Two of these close the filter bays of a pool cleaner, front and rear, so 40,000 are needed a year; x is across, y outward from the robot's middle, z up from a plane 4.5 mm above the pool floor. The lid turns through 38° on two 3 mm pins at y 157, z 95.5, which stand out of frame ears from x 120 to 135 on each side, and it meets a frame whose crown is a sphere of 600 mm radius topping out at z 262. A latch leaf is screwed to its inside at x ±10, y 126, z 224 and reaches the frame's outlet; when shut, the lid must keep down a filter cartridge whose two horns end at x ±30, y 86, z 241. Under its foot runs the frame's sill, flat at z 102 from y 115 to 133 and out to x ±149; its top leaves room for the frame's outlet, 58 mm in radius round the robot's middle, and for the latch's pad at x ±20, y 60 to 84. Sun, chlorinated water, wet hands and up to 0.05 bar of suction from inside act on it.

A lid that lies in the sun and shows on the outside calls for ASA, injection moulded with a wall of nominally 2.7 mm. It is a curved shell that carries on the frame's sphere, with a 0.6 mm seam round it; the double curvature stiffens it against suction.

A scoop in the top leads the fingers to the latch. It has a second use: its underside stands about 0.5 mm above the cartridge's horns, so the cartridge can't float up and no extra ribs are needed.

The hinge knuckles are 7.5 mm across, with holes of 3.2 to 3.4 mm round the pins, so the lid turns freely and only the frame grips them. Two 7.7 mm bosses inside take the latch screws. A shelf near the foot closes on the frame's sill from side to side. The raised lower jaw and sunk band are styling. The inside follows them, so the wall is about 3 mm thick at the front of the jaw and 2.7 mm at the band. A plain inside would leave about 4.4 mm at the jaw and 1.7 mm at the band, and the jaw would sink, warp and take more than twice as long to cool as a 2.7 mm wall. Along the smile the inside steps about 2.6 mm lower than the outside, because steps at one height would leave only 0.3 mm between them. The shelf and the knuckles reach out into the wall behind the jaw.

The model, in FreeCAD:

```python
"""Lid, drawn at the front of the robot, where outward is -y."""

import math
import FreeCAD as App
import Part
from FreeCAD import Vector

WALL = 2.5
DRAFT = 0.7  # degrees
COVE = WALL / 2
SEAM = 0.6  # between lids and frame
RUN = 0.4  # between a hinge knuckle and the frame's ear
SMALL_SCREW = 3.5
PILOT = 0.8
BOSS = 2.2
DOME_Z, DOME_R = 262, 600
LID_EDGE = [(45, 275), (45, 238, 8), (54.5, 226, 12), (58, 200, 60), (59.5, 165, 7), (85, 163.6, 3), (111, 128, 70), (122, 86, 14), (133, 76)]
SILL_X = 149
SHELF_Y = 118
HINGE_Y = 157
HINGE_Z = 95.5
HINGE_PIN_D = 3
HINGE_X = 111
EAR_T = 9
KNUCKLE_D = 7.5
KNUCKLE_END = 146
CONE_TOP_R, CONE_R, CONE_Z = 46, 58, 244
LID_ROWS = [(68, 130, 157, 125, 162, 92), (88, 153, 156, 147, 162, 104), (104, 171, 155, 164, 162, 112), (122, 181, 155, 167, 162, 115),
            (145, 181, 154, 158, 162, 112), (170, 172, 152, 143, 161.5, 101), (192, 163, 149, 129, 159.5, 90), (216, 151, 143, 114, 151, 80),
            (240, 137, 134, 97, 140.5, 68), (266, 120, 122, 77, 127.5, 54)]
LID_WALL, JAW, BAND, BROW_R = 2.7, 1.3, 1.1, 6
LID_FOOT = [(139, 76, 4), (154, 98.5), (200, 98.5)]
LID_NOTCH_X, LID_NOTCH_Z = 119, 102
SMILE = [(0, 146, 190), (100, 161, 90), (149, 191)]
BAND_TOP = [(52, 179), (104, 195), (150, 190)]
SCOOP_Z, SCOOP_FALL, SCOOP_BACK, SCOOP_FRONT = 246, 5, 46, 72
PAD_X = 20
PAD_Y = (60, 84)
TAB_Y = 126
TAB_X = 10
TAB_Z = 224
XY = App.Placement()
YZ = App.Placement(Vector(0, 0, 0), App.Rotation(Vector(1, 1, 1), 120))
XZ = App.Placement(Vector(0, 0, 0), App.Rotation(Vector(1, 0, 0), 90))  # XZ looks toward -y


def mirrored(half):
    """A closed outline from its right half, listed from the bottom up; a corner is (u, v) or (u, v, radius)."""
    return [*half, *[(-p[0], *p[1:]) for p in reversed(half) if p[0]]]


def front(points):
    """The same corners at the front of the robot."""
    return [(-p[0], *p[1:]) for p in points]


def rect(u0, u1, v0, v1, r=0):
    return [(u0, v0, r), (u1, v0, r), (u1, v1, r), (u0, v1, r)]


def disc(d, u=0, v=0):
    return [(u, v, d / 2)]


def outline(corners, inset=0):
    """The wire through these corners, rounded by their radii and set in by inset."""
    if len(corners) == 1:
        u, v, r = corners[0]
        return Part.Wire([Part.Circle(Vector(u, v, 0), Vector(0, 0, 1), r - inset).toShape()])
    points = [Vector(p[0], p[1], 0) for p in corners]
    if sum(a.cross(b).z for a, b in zip(points, points[1:] + points[:1])) < 0:
        return outline(corners[::-1], inset)
    ends, arcs = [], []
    for k, (p, corner) in enumerate(zip(points, corners)):
        before = (p - points[k - 1]).normalize()
        after = (points[(k + 1) % len(points)] - p).normalize()
        turn = math.atan2(before.cross(after).z, before.dot(after))
        inward = Vector(0, 0, 1).cross(before + after).normalize()
        p = p + inward * (inset / math.cos(turn / 2))
        if len(corner) > 2 and corner[2]:
            r = math.copysign(max(corner[2] - math.copysign(1, turn) * inset, 0.3), turn)
            reach = r * math.tan(turn / 2)
            ends.append((p - before * reach, p + after * reach))
            middle = p + inward * (r / math.cos(turn / 2) - r)
            arcs.append([Part.Arc(ends[-1][0], middle, ends[-1][1]).toShape()])
        else:
            ends.append((p, p))
            arcs.append([])
    edges = []
    for k, arc in enumerate(arcs):
        edges += [Part.LineSegment(ends[k - 1][1], ends[k][0]).toShape(), *arc]
    return Part.Wire(edges)


def placed(plane, height, wire):
    """A wire drawn in XY, moved to a height over the plane."""
    return wire.transformed((plane * App.Placement(Vector(0, 0, height), App.Rotation())).toMatrix())


def lofted(plane, levels, ruled=True):
    """A solid through levels of (height over the plane, corners, inset)."""
    return Part.makeLoft([placed(plane, h, outline(corners, inset)) for h, corners, inset in levels], True, ruled, False, 8)


def prism(plane, corners, start, end, inset=0, draft=DRAFT):
    """An outline drawn out from start to end, narrowing by the draft as it goes."""
    if not draft:
        face = Part.Face(placed(plane, start, outline(corners, inset)))
        return face.extrude(plane.Rotation.multVec(Vector(0, 0, end - start)))
    return lofted(plane, [(start, corners, inset), (end, corners, inset + abs(end - start) * math.tan(math.radians(draft)))])


def inside_corners(shape):
    """The sharp inside corners of a shape."""
    sides, found = {}, []
    for face in shape.Faces:
        for edge in face.Edges:
            sides.setdefault(edge.hashCode(), []).append((face, edge))
    for pair in sides.values():
        if len(pair) != 2:
            continue
        (face, border), (other, _) = pair
        middle = (border.FirstParameter + border.LastParameter) / 2
        at = border.valueAt(middle)
        along = border.tangentAt(middle)
        if border.Orientation == "Reversed":
            along = along * -1
        normal = face.normalAt(*face.Surface.parameter(at))
        other_normal = other.normalAt(*other.Surface.parameter(at))
        if normal.cross(other_normal).dot(along) < -0.5:
            found.append(border)
    return found


def both_sides(shape):
    return [shape, shape.mirror(Vector(0, 0, 0), Vector(1, 0, 0))]


def dome(inset=0):
    """The crown that frame and lids share."""
    return Part.makeSphere(DOME_R - inset, Vector(0, 0, DOME_Z - DOME_R), Vector(0, -1, 0))


def lid_skin(inset=0):
    """The front, corner facets and sides of a lid, before the crown is cut."""
    levels = []
    for z, nose, corner_x, corner_y, side_x, facet_y in LID_ROWS:
        rise = (nose - corner_y) / 0.6
        lean = math.atan(rise / corner_x)
        half = [(0, -corner_y - rise, 0.8 * corner_x / math.sin(lean)), (corner_x, -corner_y, 11), (side_x - 1.2, -facet_y, 40), (side_x, -20)]
        levels.append((z, mirrored(half), inset * (1.3 if z < 110 else 1.1)))
    return lofted(XY, levels, ruled=False)


def scoop(inset=0):
    """The hollow in a lid's top that leads the hand to the latch."""
    def section(half, floor):
        return mirrored([(half, floor, 6), (half + 30, floor + 26)])
    return lofted(XZ, [(15, section(SCOOP_BACK - 7, SCOOP_Z + 1), -inset), (160, section(SCOOP_FRONT, SCOOP_Z - SCOOP_FALL), -inset)])


def outlet_cone(inset, bottom):
    """The bulge of the frame round the pump outlet, with the lip that the lid latches catch."""
    side = [(0, bottom), (CONE_R - inset + 0.15, bottom), (CONE_R - inset, CONE_Z - 0.4 * inset), (CONE_TOP_R - 1.4 * inset - 2, DOME_Z + 2), (0, DOME_Z + 2)]
    return Part.Face(placed(XZ, 0, outline(side))).revolve(Vector(0, 0, 0), Vector(0, 0, 1), 360)


lid = lid_skin().common(dome())
crown = [f for f in lid.Faces if isinstance(f.Surface, Part.Sphere)]
lid = lid.makeFillet(BROW_R, [e for f in crown for e in f.Edges if e.CenterOfMass.y < -25])

# the smile: a sunk band over a raised jaw
band = mirrored([(150, 140), *BAND_TOP[::-1]])
jaw = mirrored([(170, 72), (170, 156), *SMILE[::-1]])
lid = lid.cut(prism(XZ, band, 100, 200, draft=0).cut(lid_skin(BAND)))
lid = lid.fuse(lid_skin(-JAW).common(prism(XZ, jaw, 30, 200, draft=0))).removeSplitter()
lid = lid.cut(scoop())

# the inside follows band and jaw; its steps lie above the band's edge and below the jaw's, to keep the wall whole between them
backing = prism(XZ, band, 100, 200, -LID_WALL / 2, 0).cut(lid_skin(LID_WALL + BAND))
lid = lid.cut(lid_skin(LID_WALL).common(dome(LID_WALL)).cut(backing).cut(scoop(WALL)))
lid = lid.cut(lid_skin(LID_WALL - JAW).common(prism(XZ, jaw, 30, 200, LID_WALL / 2, 0.5)))

# free edges
lid = lid.common(prism(YZ, front([*LID_EDGE[:-1], (*LID_EDGE[-1], 4), *LID_FOOT, (200, 275)]), -170, 170, draft=0))
lid = lid.makeFillet(COVE, [e for e in inside_corners(lid) if TAB_Z <= e.CenterOfMass.z <= DOME_Z])
lid = lid.cut(prism(XZ, mirrored([(LID_NOTCH_X + 6, 94), (LID_NOTCH_X - 2, LID_NOTCH_Z, 4)]), 200, 140, draft=-DRAFT))
lid = lid.cut(prism(XZ, rect(-SILL_X - SEAM, SILL_X + SEAM, 60, LID_FOOT[1][1]), 100, 200, draft=-0.5))
lid = lid.cut(outlet_cone(-SEAM, 230))
lid = lid.cut(prism(XY, rect(-PAD_X - SEAM, PAD_X + SEAM, -PAD_Y[1] - SEAM, -40, 5), 236, 252, draft=0))

# shelf that closes on the sill from side to side, and bosses for the latch
lip = lofted(XZ, [(SHELF_Y, rect(-165, 165, 102.5, 104), 0), (180, rect(-165, 165, 101.85, 104.8), 0)])
studs = [prism(XZ, disc(BOSS * SMALL_SCREW, x, TAB_Z), TAB_Y, 150, draft=-DRAFT) for x in (-TAB_X, TAB_X)]
lid = lid.fuse([lip.common(lid_skin(LID_WALL / 2 - JAW)), *[stud.common(lid_skin(LID_WALL / 2)) for stud in studs]]).removeSplitter()  # the shelf ends in the jaw's wall
coves = []
for edge in inside_corners(lid):
    center = edge.CenterOfMass
    if center.y < -SHELF_Y and center.z > LID_NOTCH_Z + 2 and not 120 < center.z < 200:  # not the steps behind the smile
        coves.append(edge)
lid = lid.makeFillet(COVE, coves)
# cored holes for thread-forming screws
lid = lid.cut([prism(XZ, disc(PILOT * SMALL_SCREW, x, TAB_Z), TAB_Y, TAB_Y + 13, draft=0.5) for x in (-TAB_X, TAB_X)])

# hinge knuckles, which widen into the jaw's wall under the shelf
r = KNUCKLE_D / 2
knuckle = front([(HINGE_Y - r, HINGE_Z - r, r - 0.1), (HINGE_Y + r, HINGE_Z - r, r - 0.1), (HINGE_Y + r, 98.9), (HINGE_Y + r + 4.3, 103), (HINGE_Y, 103), (HINGE_Y, HINGE_Z + r + 0.2), (HINGE_Y - r, HINGE_Z + r, r - 0.3)])
lid = lid.fuse(both_sides(prism(YZ, knuckle, HINGE_X + EAR_T + RUN, KNUCKLE_END, draft=0))).removeSplitter()
lid = lid.cut(both_sides(prism(YZ, disc(HINGE_PIN_D + 0.5, -HINGE_Y, HINGE_Z), 165, HINGE_X, draft=0.2)))

result = lid
Part.show(result)
```
